- The body of a sealed outdoor laser lamp: it joins all other parts and gives off 8.4 W without a fan.
- Datum: centre of the rear end, z forwards, y up. End plates 100 mm across close it at z = 0 and z = 75.
- Each plate has three M3 screws at 44 mm radius, at 30°, 150° and 270°, reaching 6.3 mm in. Its gasket covers radii from 44.5 to 50 mm, and has a lug 13 mm across round each screw, with a 6 mm stop ring in it that bears on the body.
- Bracket cheeks 103 mm apart clamp it on both sides at y = 0. M4 studs enter 7 mm deep at z = 16.5 and 37.
- A 10 mm laser mount, 92 mm long in x and 38 mm wide, rests with its back at z = 49.5. It is notched to 8 mm radius round the plate screws' axes. Two M4 screws at x = ±39 reach 5.5 mm in. It brings most of the heat.
- Behind the mount, keep 60 mm of width free for a circuit board from y = -33 to 23.
- Water jets must not get in through any thread. 2,000 a year.

Everything along the body can share one cross-section, so it is an extrusion in 6063-T6: sawn, faced, milled, tapped and anodised. A casting tool would be hard to repay at this volume.

The tube is 98 mm across with a 2.5 mm wall. On each side a flat rail reaches the 103 mm span, backed by a rib 12 mm wide that starts 35 mm from the axis. That makes 16.5 mm of solid metal, so the knob holes, drilled 10.6 mm deep, stay blind. The 70 mm between the ribs clears the board.

Ahead of z = 49.5 the ribs are milled away. The ledges left behind locate the mount and take its heat straight to the rails. Three ribs 11 mm wide carry the plate screws in blind threads 8.5 mm deep. Inner corners are rounded by 1.5 mm for the die. Threads and ledges stay free of anodising, for earth and heat.

The model, in CadQuery:

```python
"""Housing."""

from math import cos, hypot, radians, sin
import cadquery as cq

ARC_R = 20.5
TUBE_D, TUBE_L, WALL = 98, 75, 2.5
RAIL_SPAN, RAIL_W, RAIL_FOOT, RAIL_H = 103, 8, 11, 3  # the cheeks are clamped straight onto the rails, and so serve as cooling fins
PIVOT_AT = 16.5
PORT_R, PORT_START = 44, 30
PORT_BOSS = 11
PORT_TAP = 8.5
RIB_X, RIB_W, RIB_FILLET = 35, 12, 1.5  # ribs behind the rails
LEDGE_Z, LEDGE_X, LEDGE_TAP, KNOB_TAP = 49.5, 39, 8.5, 9.5
KNOB_ZS = (PIVOT_AT, PIVOT_AT + ARC_R)
PORTS = [(PORT_R * cos(radians(a)), PORT_R * sin(radians(a))) for a in range(PORT_START, 360, 120)]
LEDGES = [(LEDGE_X, 0), (-LEDGE_X, 0)]


def railed_disc(d, span, length):
    """A circle with a flat rail on each side."""
    top, foot = span / 2, span / 2 - RAIL_H
    rails = (
        cq.Workplane("XY")
        .polyline([
            (top, -RAIL_W / 2), (top, RAIL_W / 2), (foot, RAIL_FOOT / 2), (-foot, RAIL_FOOT / 2),
            (-top, RAIL_W / 2), (-top, -RAIL_W / 2), (-foot, -RAIL_FOOT / 2), (foot, -RAIL_FOOT / 2),
        ])
        .close()
        .extrude(length)
    )
    return (
        cq.Workplane("XY")
        .circle(d / 2)
        .extrude(length)
        .union(rails)
        .edges("|Z")
        .filter(lambda e: 1 < abs(e.Center().y) < RAIL_FOOT / 2)
        .fillet(0.6)
    )


def housing_room(length):
    ribs = cq.Workplane("XY").rarray(2 * (RIB_X + RIB_W), 1, 2, 1).rect(2 * RIB_W, RIB_W).extrude(length)
    bosses = (
        cq.Workplane("XY")
        .polarArray(PORT_R + PORT_BOSS / 2, PORT_START, 360, 3)
        .slot2D(2 * PORT_BOSS, PORT_BOSS)
        .extrude(length)
    )

    def is_corner(e):
        c = e.Center()
        return (abs(c.x) > RIB_X - 1 and abs(c.y) < RIB_W) or hypot(c.x, c.y) > PORT_R + 2

    return (
        cq.Workplane("XY")
        .circle(TUBE_D / 2 - WALL)
        .extrude(length)
        .cut(ribs)
        .cut(bosses)
        .edges("|Z")
        .filter(is_corner)
        .fillet(RIB_FILLET)
    )


def tapped(body, plane, points, d, core, depth):
    """A blind tapped hole, drilled deeper than its thread."""
    for size, deep in ((d, depth), (core, drill_depth(d, core, depth))):
        body = body.copyWorkplane(cq.Workplane(plane)).pushPoints(points).hole(size, deep)
    return body


def drill_depth(d, core, depth):
    return depth + 1.6 * (d - core)


p = railed_disc(TUBE_D, RAIL_SPAN, TUBE_L).cut(housing_room(TUBE_L))

# the ribs are cut back to ledges, which aim the laser and take its heat
above_ledges = (
    cq.Workplane("XY", origin=(0, 0, LEDGE_Z))
    .circle(TUBE_D / 2 - WALL)
    .extrude(TUBE_L)
    .intersect(cq.Workplane("XY", origin=(0, 0, LEDGE_Z)).rect(TUBE_D, 2 * RIB_W).extrude(TUBE_L))
)
p = p.cut(above_ledges)

for end in (
    cq.Plane(origin=(0, 0, TUBE_L), xDir=(1, 0, 0), normal=(0, 0, 1)),
    cq.Plane(origin=(0, 0, 0), xDir=(-1, 0, 0), normal=(0, 0, -1)),
):
    p = tapped(p, end, PORTS, 3, 2.5, PORT_TAP)

p = tapped(p, cq.Plane(origin=(0, 0, LEDGE_Z), xDir=(1, 0, 0), normal=(0, 0, 1)), LEDGES, 4, 3.3, LEDGE_TAP)

for s in (1, -1):
    rail = cq.Plane(origin=(s * RAIL_SPAN / 2, 0, 0), xDir=(0, s, 0), normal=(s, 0, 0))
    p = tapped(p, rail, [(0, z) for z in KNOB_ZS], 4, 3.3, KNOB_TAP)

result = p
```
